We need 150 small hinge pins a year for prosthetic fingers. Each crosses two printed plastic cheeks and one moving member between them, of aluminium or nylon, 4 to 5.3 mm wide.

All bores are reamed to 3.0 mm. Take the end of the full bore in the far cheek as datum. From there the hole narrows in a 118° cone to 1.7 mm, stays so for 0.3 mm, and opens in a like cone to 2.4 mm, which runs out through the skin. On the other side the cheek's skin is as near as 8.7 mm from the datum, and the pin must end below it.

The load is up to 110 N across the middle with every grip, and at times 150 N. The pin must run dry, in sweat, without wearing the bores. It may not work out either way, and may not strain the cheeks at rest, because they creep. No metal and no glue.

The pin is turned from unfilled PEEK rod. Acetal runs dry against both nylon and anodised aluminium, shrugs off sweat, and turns cleanly from rod, but at these sizes it is too weak in bending. PEEK shrugs off sweat and turns from rod too. At this number a lathe needs no tooling.

The shank is 2.95, so it has 0.05 of play and never presses on the cheeks. Two sections share the load: 150 / (2 × 6.8 mm²) = 11 MPa in shear, far below what PEEK bears. It is 8.3 long, which keeps its plain end 0.4 under the nearest skin.

Bending is harder on it. At the 4 mm member each half of the load has a lever of a quarter of that width, 0.3 of gap and half of the 1.8 that the shank has in the cheek: 1 + 0.3 + 0.9 = 2.2 mm. That makes 75 × 2.2 / 2.52 mm³ = 65 MPa, and 48 MPa with every grip. Acetal yields at about 65 MPa and bears only some 30 in repeated load, so an acetal pin would be at its yield in the one case and tire in the other. Unfilled PEEK yields at about 100 MPa and bears some 60 in repeated load, which leaves it a margin of 100 / 65 = 1.5 at the peak and 60 / 48 = 1.25 with every grip. But it rubs harder than acetal when dry, and is harder to upset. So the head must first be tried in a spare cheek, and a pin must be run dry in spare cheeks and member under 110 N, to see that the bores don't wear.

The hole itself offers the lock. The shank ends in a cone that meets the bore's shoulder, so the pin can't go further. A 1.6 stem runs on through the 1.7 throat, and after fitting it is upset with a punch to a 2.3 head. The head fits the 2.4 mouth but can't return through the throat. The pin is thus held both ways by shape alone, with no lasting stress in the print. To take it out, the head is drilled off and a new pin fitted.

CAD program (CadQuery, mm):

```python
"""Short pin, turned from unfilled PEEK: acetal is too weak in bending at this size."""

import math
import cadquery as cq

PIN_PLAY = 0.05  # of a pin in its reamed holes: nothing is pressed into a print, which would creep
MOUTH, THROAT, THROAT_LAND = 2.4, 1.7, 0.3
STEM, HEAD, HEAD_RIM = 1.6, 2.3, 0.3
DRILL_POINT = 118  # shoulder and mouth are the cones that the drills leave
DIAMETER, LENGTH = 3, 8.3  # diameter and length of the shank


def cone(large, small):
    """The depth of a drill's point between two diameters."""
    return (large - small) / 2 / math.tan(math.radians(DRILL_POINT / 2))


def mouth_depth(diameter):
    """From a pin's shoulder out to where the mouth has its full size."""
    return cone(diameter, THROAT) + THROAT_LAND + cone(MOUTH, THROAT)


def pin_outline(diameter, length):
    """Radius and place from the shoulder: the head; then shoulder and shank."""
    shank, root = diameter - PIN_PLAY, -cone(diameter - PIN_PLAY, STEM)
    neck = cone(MOUTH, STEM) - mouth_depth(diameter)
    rim = neck - cone(HEAD, STEM)
    head = [(HEAD / 2, rim - HEAD_RIM), (HEAD / 2, rim), (STEM / 2, neck)]
    return [*head, (STEM / 2, root), (shank / 2, 0), (shank / 2, length)]


def make_pin(diameter, length):
    outline = pin_outline(diameter, length)
    return (
        cq.Workplane("XY")
        .polyline([(0, outline[0][1]), *outline, (0, outline[-1][1])])
        .close()
        .revolve(360, (0, 0), (0, 1))
    )


result = make_pin(DIAMETER, LENGTH)
```
